A vertical lift screw runs in two ball bearings, 10 × 26 × 8 mm, stacked face to face under a base plate. This piece holds them there.

The plate has a 26 mm recess, 2 mm deep, for the top of the upper bearing, and M4 threads 9.5 mm deep on a 26 mm square about the screw's axis. Below the bearings a 14 mm sleeve, 7 mm long, turns with the screw, followed by its nuts.

Four 9 mm posts stand on a 47.14 mm square around it, and on one side a flange comes within 22 mm of the axis.

The stack on the lift weighs 5 kg. If it jams at the top, the screw pushes down with 1.5 kN. Indoors, 40 a year.

Two bearings are 16 mm high and the plate takes 2 mm of that, so the bore here is 14 mm deep. The outer rings lie between its shoulder and the plate, with no retaining ring. They aren't clamped: each bearing may be up to 0.12 mm narrower than 8 mm, so with both depths exact the pair has up to 0.24 mm of play. The weight on the screw keeps the rings down on the shoulder, so the lift doesn't show this play in work.

The shoulder is a 22 mm hole through the floor. It carries the outer ring on a 2 mm step: 1,500 N / 151 mm² = 10 MPa in a jam. It also clears the turning sleeve by 4 mm all round. The floor is 5 mm thick, which makes the block 19 mm high. The sleeve's end then stands 2 mm below it, so the nuts turn free.

At 36 mm square, the block leaves about 3 mm of metal on both sides of each M4 hole and stays 4 mm from the flange. I mill it from 6061.

CAD program (CadQuery, mm):

```python
"""Bearing block."""

import cadquery as cq

CLEARANCE = {3: 3.4, 4: 4.5, 5: 5.5, 6: 6.6, 8: 9, 10: 11}
LEAD_IN = 0.5
BEARING_D = 26
BEARING_W = 8
BEARING_RECESS = 2
BEARING_SHOULDER = 22
BLOCK_W = 36
BLOCK_H = 19
BLOCK_HOLES = 26

result = (
    cq.Workplane("XY")
    .rect(BLOCK_W, BLOCK_W)
    .extrude(-BLOCK_H)
    .edges("|Z")
    .fillet(4)
    .faces(">Z")
    .workplane(origin=(0, 0, 0))
    .cboreHole(BEARING_SHOULDER, BEARING_D, 2 * BEARING_W - BEARING_RECESS)
    .faces(">Z")
    .edges(cq.selectors.RadiusNthSelector(-1))
    .chamfer(LEAD_IN)
    .faces(">Z")
    .workplane(origin=(0, 0, 0))
    .rarray(BLOCK_HOLES, BLOCK_HOLES, 2, 2)
    .hole(CLEARANCE[4])
)
```
